The front member of a spraying drone's frame spans 290 mm between two corner pieces and takes 520 N m of upright bending from the rotors, in pesticide mist; we need 20,000 a year. Measured from its middle (x across, y aft, z up), each corner enters with a tongue 40 mm long, 29.7 mm wide and 71.4 mm high, centred at y 1 and tapped M6 at y 0 above and below, 12 and 30 mm from the beam's end. M4 screws hold the nose cover at (±100, −10) and (±76, 4) and a radio at (±55, −4), all on top at z 40, and the nose tray at (±90, −10) and (±36, 2) underneath at z −40; a battery connector sits on the aft face, y 20, with M5 threads at x ±56, z ±22, four 16 mm posts at x ±10, z ±18 and a 7 mm plug at x 64, z 0, all wired from the front.

Everything but the holes can run the full length, so I extrude the beam in 6061-T6, saw it and drill it in a jig. The section is a channel 80 mm high and 40 mm wide with 4 mm walls. Its web lies aft, against the connector, and its front is open, so that a hand can reach the posts and plug.

The inside is 72 mm high, which leaves 0.3 mm for adhesive above and below each tongue. The weakest section is at the 6.6 mm end holes: 520 N m / 12,770 mm³ = 41 MPa, far below the alloy's yield of about 240 MPa.

The 4 mm flanges hold more than five turns of M4 thread, so cover, tray and radio need no nuts. The posts pass through 17 mm holes and the plug through an 8 mm one. The large holes lie within 27 mm of mid-height, where bending stress is lower.

CAD program (build123d, mm):

```python
"""Front crossbeam."""

import math
from collections import namedtuple
from build123d import *

Drilling = namedtuple("Drilling", "at along d depth kind", defaults=["plain"])  # kind: plain, tap or ream
Y = Vector(0, 1, 0)
Z = Vector(0, 0, 1)
BOTH = (1, -1)
CUT = Mode.SUBTRACT
DRAFT = 1.5
PITCH = {3: 0.5, 4: 0.7, 5: 0.8, 6: 1, 8: 1.25, 10: 1.5, 12: 1.75}
CLEARANCE = {3: 3.4, 4: 4.5, 5: 5.5, 6: 6.6, 8: 9}
TAP_RUNOUT = 3  # pitches drilled beyond a thread
DRILL_POINT = 118


def tan(degrees):
    return math.tan(math.radians(degrees))


def corners(x, y, about=(0, 0)):
    return [(about[0] + i * x, about[1] + j * y) for i in BOTH for j in BOTH]


def facing(origin, normal):
    """A work plane through a point, square to a direction."""
    return Plane(origin=origin, z_dir=normal)


FRONT_X = -220
BEAM_Y = 175
BEAM_H, BEAM_W, BEAM_WALL, BEAM_SPINE = 80, 40, 4, 6
CORNER = 30
BEAM_SCREWS = (42, 60)
CROSSBEAM_L = 2 * (BEAM_Y - CORNER)
SOCKET_SCREWS, DATA_POST = corners(56, 22), 64
BUS_Z = 18
BUS_POST_Y = 10
COVER_SCREWS = [(FRONT_X + dx, s * y) for dx, y in ((-10, 100), (4, 76)) for s in BOTH]
TRAY_SCREWS = [(FRONT_X + dx, s * y) for dx, y in ((-10, 90), (2, 36)) for s in BOTH]
RADIO_SCREW_Y = 55
ON_TOP = BEAM_H / 2
UNDER = -BEAM_H / 2


def outline(points, r=0):
    """A polygon; a third number at a point is that corner's radius, r that of the others."""
    flat = [tuple(p[:2]) for p in points]
    area = sum(a[0] * b[1] - b[0] * a[1] for a, b in zip(flat, flat[1:] + flat[:1]))
    with BuildSketch() as sketch:
        Polygon(*(flat if area > 0 else flat[::-1]), align=None)
        for p in points:
            if radius := p[2] if len(p) > 2 else r:
                fillet(sketch.vertices().sort_by_distance((*p[:2], 0))[0], radius)
    return sketch.sketch


def prism(sketch, z0, z1, slope=DRAFT, on=Plane.XY):
    """The sketch at z0, extruded to z1; it narrows on the way by the draft angle."""
    pull = Z if z1 > z0 else -Z
    with BuildPart() as part:
        extrude(Pos(0, 0, z0) * sketch, abs(z1 - z0), dir=pull)
    solids = part.solids()
    if slope:
        sides = lambda solid: [f for f in solid.faces() if abs(f.normal_at().Z) < 0.5]
        solids = [s.draft(sides(s), facing((0, 0, z0), pull), slope) for s in solids]
    return Part([on.location * s for s in solids])


def pad(sketch, z0, z1, slope=DRAFT, on=Plane.XY):
    add(prism(sketch, z0, z1, slope, on))


def pocket(sketch, z0, z1, slope=DRAFT, on=Plane.XY):
    add(prism(sketch, z0, z1, slope, on), mode=CUT)


def spun(profile, on=Plane.XY):
    """The outline (radius, height), revolved about the plane's normal."""
    with BuildPart() as part:
        revolve(Plane.XZ * outline(profile), Axis.Z)
    return on.location * part.part


def drill(holes):
    """Drilled, reamed and tapped holes, each ending in the drill's point."""
    tools = []
    for hole in holes:
        r, depth = hole.d / 2, hole.depth
        profile = [(0, 0), (r, 0), (r, depth)]
        if hole.kind == "tap":
            r, depth = r - PITCH[hole.d] / 2, depth + TAP_RUNOUT * PITCH[hole.d]
            profile += [(r, hole.depth), (r, depth)]
        tools.append(spun([*profile, (0, depth + r / tan(DRILL_POINT / 2))], facing(hole.at, hole.along)))
    add(tools, mode=CUT)


def beam_section(channel=False):
    """Outline and hollow as (y, z); the thick spine is on the -y side, where the channel is open."""
    y, z, inner_y, inner_z = BEAM_W / 2, BEAM_H / 2, BEAM_W / 2 - BEAM_WALL, BEAM_H / 2 - BEAM_WALL
    back = [(y - 2, -z), (y, 2 - z), (y, z - 2), (y - 2, z)]
    if channel:
        return back + [(-y, z), (-y, inner_z), (inner_y, inner_z), (inner_y, -inner_z), (-y, -inner_z), (-y, -z)], []
    hollow = [(inner_y, -inner_z), (inner_y, inner_z), (BEAM_SPINE - y, inner_z), (BEAM_SPINE - y, -inner_z)]
    return back + [(-a, -b) for a, b in back], [hollow]


def end_holes(length):
    return [Drilling((end * (length / 2 + CORNER - x), 0, side * ON_TOP), -side * Z, CLEARANCE[6], BEAM_WALL + 1) for end in BOTH for side in BOTH for x in BEAM_SCREWS]


def front_beam_holes():
    flange = lambda places, z: [Drilling((-y, x - FRONT_X, z), Z * (-z / ON_TOP), 4, BEAM_WALL + 2, "tap") for x, y in places]
    web = lambda places, d: [Drilling((x, BEAM_W / 2 - BEAM_WALL, z), Y, d, BEAM_WALL + 1) for x, z in places]
    return {"ends": end_holes(CROSSBEAM_L), "cover": flange(COVER_SCREWS, ON_TOP), "tray": flange(TRAY_SCREWS, UNDER),
            "radio": flange([(FRONT_X - 4, s * RADIO_SCREW_Y) for s in BOTH], ON_TOP), "socket": web(SOCKET_SCREWS, CLEARANCE[5]),
            "posts": web(corners(BUS_POST_Y, BUS_Z), 17) + web([(DATA_POST, 0)], 8)}


def all_of(table):
    return [hole for holes in table.values() for hole in holes]


length = CROSSBEAM_L
holes = all_of(front_beam_holes())
channel = True

rim, hollows = beam_section(channel)
with BuildPart() as part:
    pad(outline(rim), -length / 2, length / 2, 0, Plane.YZ)
    for hollow in hollows:
        pocket(outline(hollow), -length / 2, length / 2, 0, Plane.YZ)
    drill(holes)

result = part.part
```
